- Drives the gear that tilts an airship's engine and holds it at any angle.
- Shaft: 28 mm, with an 8 x 7 mm key 28 mm long. A shoulder locates one end of the pinion; a washer and an M8 screw hold the other.
- Mating gear: 106 teeth, module 4, 20°, face 30 mm wide, axis 248 mm away. Backlash 0.4 mm, half of it from each wheel's teeth.
- The shoulder is 4 mm beyond the gear's face; the washer end is level with its other face.
- Torque 220 N m, 330 N m at peak, in both directions, at about 10 rpm.
- Greased, behind a guard, outdoors.
- Number: 4 a year.

Centre distance and module fix 18 teeth, one more than the 17 at which a 20° hob starts to undercut. At peak torque the tooth force is 330 / 0.036 = 9.2 kN. Over the gear's 30 mm face the root sees about 250 MPa, so I take 42CrMo4 bought quenched and tempered. The slow, loaded flanks would wear, so the teeth are induction hardened.

The blank is turned, the keyway broached and the teeth hobbed. It is 34 mm long, to fill the space from shoulder to washer; the extra 4 mm lies beyond the gear.

From the corner of the keyway to the tooth roots 13 mm of steel remain, more than three modules, so the keyway does not weaken the teeth. The finish is black oxide.

The part in CadQuery (millimetres):

```python
"""Tilt pinion. The washer end is at z = -4, the shoulder end at z = 30."""

import math
import cadquery as cq

FLANGE_T = 16
MODULE, PINION_TEETH, GEAR_W, GEAR_WEB, BACKLASH = 4, 18, 30, 10, 0.2
MOTOR_SHAFT_D = 28
MOTOR_KEY = (8, 17.3)


def cos(degrees):
    return math.cos(math.radians(degrees))


def turned(profile):
    """A body of revolution about Z, from corners (radius, z)."""
    return cq.Workplane("XZ").polyline(profile).close().revolve(360, (0, 0, 0), (0, 1, 0))


GEAR_TOP = FLANGE_T + GEAR_WEB
GEAR_FOOT = GEAR_TOP - GEAR_W
PINION_TOP = GEAR_TOP + 4
PINION_TIP_R = MODULE * (PINION_TEETH + 2) / 2
PINION_PROFILE = [
    (PINION_TIP_R, GEAR_FOOT),
    (PINION_TIP_R, PINION_TOP),
    (MOTOR_SHAFT_D / 2 + 1, PINION_TOP),
    (MOTOR_SHAFT_D / 2, PINION_TOP - 1),
    (MOTOR_SHAFT_D / 2, GEAR_FOOT + 1),
    (MOTOR_SHAFT_D / 2 + 1, GEAR_FOOT),
]


def toothed(profile, teeth):
    """Involute teeth of 20 degrees on a turned blank, the first one on +x."""
    pitch = MODULE * teeth / 2
    base, root, tip = pitch * cos(20), pitch - 1.25 * MODULE, pitch + MODULE + 0.5
    middle = 0.6 * base + 0.4 * tip

    def involute(r):
        return math.degrees(math.sqrt(max(r * r / base ** 2 - 1, 0)) - math.acos(min(base / r, 1)))

    def flank(r, k, side):
        half = 90 / teeth - math.degrees(BACKLASH / 2 / pitch) + involute(pitch) - involute(r)
        angle = math.radians(360 * k / teeth + side * half)
        return r * math.cos(angle), r * math.sin(angle)

    outline = cq.Workplane("XY").moveTo(*flank(root, 0, -1))
    for k in range(teeth):
        outline = (
            outline.lineTo(*flank(base, k, -1))
            .threePointArc(flank(middle, k, -1), flank(tip, k, -1))
            .lineTo(*flank(tip, k, 1))
            .threePointArc(flank(middle, k, 1), flank(base, k, 1))
            .lineTo(*flank(root, k, 1))
            .lineTo(*flank(root, k + 1, -1))
        )
    wheel = (
        outline.close()
        .extrude(2 * GEAR_W, both=True)
        .edges("|Z")
        .filter(lambda e: math.hypot(e.Center().x, e.Center().y) < root + 0.01)
        .fillet(0.55 * MODULE)
    )
    return turned(profile).intersect(wheel)


pinion = toothed(PINION_PROFILE, PINION_TEETH).cut(
    cq.Workplane("XY").box(MOTOR_KEY[1], MOTOR_KEY[0], 4 * GEAR_W, centered=(False, True, True))
)

result = pinion
```
